- Inside a car-charging connector, it keeps rain that enters the sockets away from the wires. It also keeps liquid resin, poured in behind it, out of the sockets.
- Datum: the connector's axis, flat side up.
- Room: a 2 mm gap between two flat plates, in a recess with a round lower half of 32.7 mm radius and a flat top 26.2 mm above the axis, 43 mm wide.
- Through it pass five contacts of 9 mm at (0, 0), (±16, 0) and (±8, -13.9); two of 5 mm at (±8, 11.2); four screw towers of 8.5 mm at (±17, 13.5) and (±19.7, -11.4).
- The contacts are pushed through it during assembly and may later shift by 0.3 mm along their axes.
- -20 to +45 °C outside, warmer beside contacts that carry 32 A.
- 20,000 a year.

Eleven round parts pass through one thin gap. A single mat seals them all, where separate rings would mean eleven pieces to place.

The mat is 3 mm thick and is squeezed to 2 mm, by a third, between the plates. Soft closed-cell silicone sponge allows that with little force, soaks up no water, and follows the contacts when they shift by 0.3 mm.

Its holes are smaller than what passes through them: 8.2 mm for the 9 mm contacts, 4.2 mm for the 5 mm ones and 7.6 mm for the towers. Each thus hugs its part by at least 0.4 mm a side, even before the plates close. The outline fills the recess, so that resin can't run round the edge.

Being flat, the mat is die-cut from sheet. The narrowest web, between a small contact and an upper tower, is 9.3 - 2.1 - 3.8 = 3.4 mm, more than the sheet's thickness, so it survives cutting and handling.

The model, in build123d:

```python
"""Contact seal."""

from collections import namedtuple
from build123d import *

WALL = 3
COVE = WALL / 2  # radius of inside corners
FOAM = 3
HUG = 0.4
LIVE_WAYS = {"N": (-16, 0), "L1": (16, 0), "L2": (8, -13.9), "L3": (-8, -13.9)}
SIGNAL_WAYS = {"CP": (-8, 11.2), "PP": (8, 11.2)}
Way = namedtuple("Way", "tube mouth body fingers pin drilled relief barrel bore top end")  # diameters, depth of the relief, heights of the ends; from body on
POWER_WAY, SIGNAL_WAY = Way(13.8, 7, 9, 8, 6, 5.5, 19.5, 6, 3.6, -13, -56), Way(9.3, 3.6, 5, 4.4, 3, 2.8, 12.5, 3.6, 1.3, -19.5, -52)
EARTH_WAY = POWER_WAY._replace(top=-10.5)  # earth makes first and breaks last; the pilots make last and break first
WAYS = [([(0, 0)], EARTH_WAY), (LIVE_WAYS.values(), POWER_WAY), (SIGNAL_WAYS.values(), SIGNAL_WAY)]
NOSE_SCREWS = [(side * x, y) for side in (-1, 1) for x, y in ((17, 13.5), (19.7, -11.4))]
TOWER_D = 8.4
HEAD_R = 35
HEAD_TOP = 28.5
HEAD_HALF = 23
REBATE = 2.2


def head_section(r, drop, half, top):
    """Round below, flat on top."""
    with BuildSketch() as face:
        with BuildLine():
            ThreePointArc((-r, -drop), (0, -r - drop), (r, -drop))
            for side in (-1, 1):
                TangentArc((side * r, -drop), (side * half, top), tangent=(0, 1))
            Line((-half, top), (half, top))
        make_face()
    return face.sketch


def head_face(inset):
    """The head's front, moved in by inset."""
    with BuildSketch() as face:
        add(head_section(HEAD_R - inset, 0, HEAD_HALF - 0.6 * inset, HEAD_TOP - inset))
        fillet(face.vertices().group_by(Axis.Y)[-1], COVE)
    return face.sketch


with BuildPart() as mat:
    with BuildSketch():
        add(head_face(REBATE + 0.1))
        for places, d in [(places, way.body) for places, way in WAYS] + [(NOSE_SCREWS, TOWER_D)]:
            with Locations(*places):
                Circle(d / 2 - HUG, mode=Mode.SUBTRACT)
    extrude(amount=FOAM)

result = mat.part
```
